Design the back of a benchtop instrument's housing. It closes the mains compartment, lets warm air out and passes load to two rear supports.

Positions are x, z from the middle of the housing's bottom edge, in mm.

- Side plates, 10 thick: M4 threads at x ±255, z 15, 115, 205.
- Floor sheet: M3 threads from below at x ±87 and ±225, 11 ahead of the back face.
- Top cover's skirt: M3 screws from behind at x -180, 0, 180, z 221. The cover's underside is at z 229.8.
- Rear supports: M4 screws from behind at x ±241, z 21.5 and 141.5; together about 100 N.
- Mains inlet: body 48 × 28 at (170, 62), screws 58 apart.
- Two nine-pole data sockets at x -172 and -128, z 15.9, each needing 33 × 14.
- Earth stud M4 at (115, 62).
- Air outlet: 2,500 mm² or more.
- 300 a year.

Nearly everything asked for is a hole in one plane, so a laser-cut sheet suits it. Steel of 1.2 mm takes clinch nuts and an earth stud; powder coat finishes it. The coat would insulate the earth lug, so all threads are masked, and so is a circle of 10 mm diameter round the stud on the inner face.

The sheet is 520 mm wide and reaches z 228, which leaves 1.8 mm under the cover. One flange, 17 mm deep, folds forward under the floor and takes the four floor screws. It is 490 mm wide, narrower than the panel.

The supports' clinch nuts sit at x ±241, only 14 mm sideways from the side plates' screws, so their load crosses little thin sheet. Three more clinch nuts take the skirt.

Air leaves through 21 upright slots of 4 × 36 mm, about 2,950 mm² in all. They lie at z 170, well above the data sockets. The inlet opening has 0.3 mm of play a side. Edges of the outline and large openings are broken by 0.2 mm.

The model, in CadQuery:

```python
"""Rear panel."""

import cadquery as cq

CLEAR = {2: 2.4, 2.5: 2.9, 3: 3.4, 4: 4.5, 5: 5.5}  # ISO 273 medium
CLINCH_HOLE = {2.5: 4.2, 3: 4.2, 4: 5.4}  # self-clinching nuts and standoffs
PANEL_T, PANEL_R = 1.2, 1.5  # covers
EDGE_BREAK = 0.2  # on the sheet's cut edges, but for round holes up to 10
SIDES = (-1, 1)
HOUSING_Z = 72
INNER, SIDE_T = 250, 10
OUTER = INNER + SIDE_T
DEPTH, HEIGHT = 200, 231
PANEL_SCREW_Z = (15, 115, 205)
EDGE_X = INNER + SIDE_T / 2
HEM_SCREW_X, HEM_SCREW_Y = (-225, -87, 87, 225), 189
SKIRT_SCREW_X = (-180, 0, 180)
SKIRT_SCREW_Z = 221
VENT_W, VENT_L, VENT_PITCH = 4, 36, 10
POST_X = 221
POST_H = 299
PAD_H = 4
POST_HOLE_X = 20
POST_HOLE_Z = 60
POST_MID = PAD_H + POST_H / 2
POST_SCREW_Z = [POST_MID - HOUSING_Z + s * POST_HOLE_Z for s in SIDES]
BOARD_T = 1.6
STANDOFF_H = 8
CPU_AT = (-150, 157)
CPU_PLUGS = {"serial": (-22, 31), "bus": (22, 31), "logic": (44, -8)}
DSUB_CUT = (33, 14)
INLET_AT, INLET_BODY, INLET_SCREWS = (170, 62), (48, 28, 45), 58  # IEC 60320 C14 module
PANEL_EARTH = (115, 62)
BOARD_TOP = STANDOFF_H + BOARD_T


def holes(points, d):
    """Cutters for round holes through the upright sheet, at points (x, z)."""
    return cq.Workplane("XZ").pushPoints(points).circle(d / 2).extrude(PANEL_T)


def pocket(points, width, height, radius):
    """Cutters for rectangular openings with rounded corners, at points (x, z)."""
    return cq.Workplane("XZ").pushPoints(points).rect(width, height).extrude(PANEL_T).edges("|Y").fillet(radius)


top, hem = HEIGHT - 3, HEM_SCREW_Y - DEPTH
length = 2 * (INNER - 5)
bend = PANEL_T + PANEL_R

# The folded sheet, its section drawn in (y, z), and the wider upright
panel = (
    cq.Workplane("YZ")
    .workplane(offset=-length / 2)
    .moveTo(hem - 6, -PANEL_T)
    .lineTo(-bend, -PANEL_T)
    .tangentArcPoint((0, PANEL_R), relative=False)
    .lineTo(0, top)
    .lineTo(-PANEL_T, top)
    .lineTo(-PANEL_T, PANEL_R)
    .tangentArcPoint((-bend, 0), relative=False)
    .lineTo(hem - 6, 0)
    .close()
    .extrude(length)
)
upright = (
    cq.Workplane("XY", origin=(0, -PANEL_T / 2, PANEL_R + 0.8))
    .box(2 * OUTER, PANEL_T, top - PANEL_R - 0.8, centered=(True, True, False))
)
panel = panel.union(upright)

# Power inlet, plugs and vents
ports = [(CPU_AT[0] + CPU_PLUGS[port][0], BOARD_TOP + 6.3) for port in ("serial", "bus")]
vents = (
    cq.Workplane("XZ")
    .pushPoints([(k * VENT_PITCH, 170) for k in range(-10, 11)])
    .slot2D(VENT_L, VENT_W, 90)
    .extrude(PANEL_T)
)
panel = (
    panel
    .cut(pocket([INLET_AT], INLET_BODY[0] + 0.6, INLET_BODY[1] + 0.6, 1))
    .cut(pocket(ports, *DSUB_CUT, 1))
    .cut(vents)
)


def on_rim(edge):
    """True for the cut edges on the sheet's faces, not those across its thickness or along the bend."""
    across = abs(edge.Length() - PANEL_T) < 0.01
    along_bend = abs(edge.Length() - length) < 0.01 and edge.Center().y > hem
    return not across and not along_bend


panel = panel.edges().filter(on_rim).chamfer(EDGE_BREAK)

# Round holes, left as cut
panel = (
    panel
    .cut(holes([(s * EDGE_X, z) for s in SIDES for z in PANEL_SCREW_Z], CLEAR[4]))
    .cut(holes([(s * (POST_X + POST_HOLE_X), z) for s in SIDES for z in POST_SCREW_Z], CLINCH_HOLE[4]))
    .cut(holes([(x, SKIRT_SCREW_Z) for x in SKIRT_SCREW_X], CLINCH_HOLE[3]))
    .cut(holes([(INLET_AT[0] + s * INLET_SCREWS / 2, INLET_AT[1]) for s in SIDES], CLEAR[3]))
    .cut(holes([PANEL_EARTH], 4))
    .cut(
        cq.Workplane("XY")
        .pushPoints([(x, hem) for x in HEM_SCREW_X])
        .circle(CLEAR[3] / 2)
        .extrude(-PANEL_T)
    )
)

result = panel
```
